- Connects one end of an AA cell in a plastic battery box to a wire. Four in a clock, 80,000 a year.
- Datum: the inside of the box's floor and of its end wall.
- Cell axis: 7.25 mm above the floor. The plus pip is up to 5.5 mm across.
- Slot against the end wall: 0.6 mm thick, 11.2 mm wide, open at the top, 15 mm deep. Ledges hold the plate's edges and leave a 6 mm gap in the middle.
- Floor: 2 mm thick, with an opening of 1.5 x 3.9 mm at the foot of the slot, its 1.5 mm centred on the inside of the end wall. The end wall is 2.5 mm thick. Beyond the floor there is 3.5 mm of room.
- On two of the four, a coil spring of 4.5 mm inside diameter is soldered on, centred on the cell.
- Carries 1 mA and a 5 N push; must not lift out when cells are changed.
- A 1.3 mm insulated lead is soldered on outside the box.

The contact is stamped from 0.5 mm brass, which solders well and is soft enough to fold by hand, and nickel plated so that it keeps a clean surface.

The plate is 11 mm wide and 13 mm high, which fits the slot. A button is embossed at the cell's axis, 0.8 mm high, so the plus pip meets a raised point. Its foot is 4.45 mm across with its bend, so the 4.5 mm spring just drops round it and is centred for soldering; one stamping serves both ends of the cell.

A 3.5 mm tag runs down through the floor. Once through, it is folded outward under the floor, and that locks the plate in its slot without a further part. The folded leg is 7.5 mm long, and its 1.2 mm solder eye stands about 2.7 mm outside the end wall, where an iron reaches it without touching the box.

CAD program (FreeCAD, mm):

```python
"""Cell contact. A plate with a button, on the box's end wall (z = 0). Its tag runs along y through the floor, and is folded under it to lock it in.
y = 0 is the cell's axis, and y grows toward the floor, whose inside is at y = 7.25. BOX_FLOOR, CELL_Z and TAG_Z are measured from the clock's back."""

from math import atan2, cos, sin, tan
import FreeCAD as App
import Part
from FreeCAD import Vector

THIN = 2
CELL_D = 14.5
BOX_FLOOR = 27.5
CELL_Z = BOX_FLOOR - CELL_D / 2
CONTACT_T, CONTACT_W, CONTACT_H, BUTTON_H, BUTTON_TOP, BUTTON_FOOT = 0.5, 11, 13, 0.8, 1.6, 4
TAG_W, TAG_L, TAG_EYE, TAG_HOLE, TAG_Z = 3.5, 7.5, 5.5, 1.2, BOX_FLOOR + THIN + CONTACT_T / 2

mid = CONTACT_T / 2
mid_r = 1.5 * CONTACT_T
inner_r, outer_r = mid_r - mid, mid_r + mid


def line(start, end):
    return Part.LineSegment(start, end).toShape()


def bend(start, end, centre):
    """The shorter arc from start to end around centre."""
    middle = (start + end) * 0.5 - centre
    middle.normalize()
    return Part.Arc(start, centre + middle * (start - centre).Length, end).toShape()


def face(points, centres):
    """A face with its corners at points. The side that starts at point i is a bend if centres has i, else it is straight."""
    edges = []
    for i, start in enumerate(points):
        end = points[(i + 1) % len(points)]
        edges.append(bend(start, end, centres[i]) if i in centres else line(start, end))
    return Part.Face(Part.Wire(edges))


def button_section(r):
    """Half the section of a contact through its button, out to radius r."""
    slope = atan2(BUTTON_H, (BUTTON_FOOT - BUTTON_TOP) / 2)
    s, c = sin(slope), cos(slope)
    # centres of the bends at the button's top and foot
    top = Vector(BUTTON_TOP / 2 - mid_r * tan(slope / 2), 0, mid + BUTTON_H - mid_r)
    foot = Vector(BUTTON_FOOT / 2 + mid_r * tan(slope / 2), 0, mid + mid_r)
    across = Vector(s, 0, c)
    points = [
        Vector(0, 0, BUTTON_H + CONTACT_T),
        Vector(top.x, 0, BUTTON_H + CONTACT_T),
        top + across * outer_r,
        foot - across * inner_r,
        Vector(foot.x, 0, CONTACT_T),
        Vector(r, 0, CONTACT_T),
        Vector(r, 0, 0),
        Vector(foot.x, 0, 0),
        foot - across * outer_r,
        top + across * inner_r,
        Vector(top.x, 0, BUTTON_H),
        Vector(0, 0, BUTTON_H),
    ]
    return face(points, {1: top, 3: foot, 7: foot, 9: top})


root, knee = CELL_D / 2, TAG_Z - CELL_Z
tip, eye = mid - TAG_L, mid - TAG_EYE

outline = Part.makeBox(CONTACT_W, CONTACT_H, 2 * BUTTON_H, Vector(-CONTACT_W / 2, root - CONTACT_H, 0))
uprights = [e for e in outline.Edges if abs(e.tangentAt(e.FirstParameter).z) > 0.9]
outline = outline.makeFillet(1, uprights)
plate = button_section(CONTACT_H).revolve(Vector(0, 0, 0), Vector(0, 0, 1), 360).common(outline)

side = -TAG_W / 2
fold = Vector(side, knee - mid_r, mid - mid_r)
tag = face(
    [
        Vector(side, root, CONTACT_T),
        Vector(side, knee - mid_r, CONTACT_T),
        Vector(side, knee + mid, mid - mid_r),
        Vector(side, knee + mid, tip),
        Vector(side, knee - mid, tip),
        Vector(side, knee - mid, mid - mid_r),
        Vector(side, knee - mid_r, 0),
        Vector(side, root, 0),
    ],
    {1: fold, 5: fold},
).extrude(Vector(TAG_W, 0, 0))
hole = Part.makeCylinder(TAG_HOLE / 2, 2 * CONTACT_T, Vector(0, knee - CONTACT_T, eye), Vector(0, 1, 0))

result = plate.fuse(tag).cut(hole).removeSplitter()
Part.show(result)
```
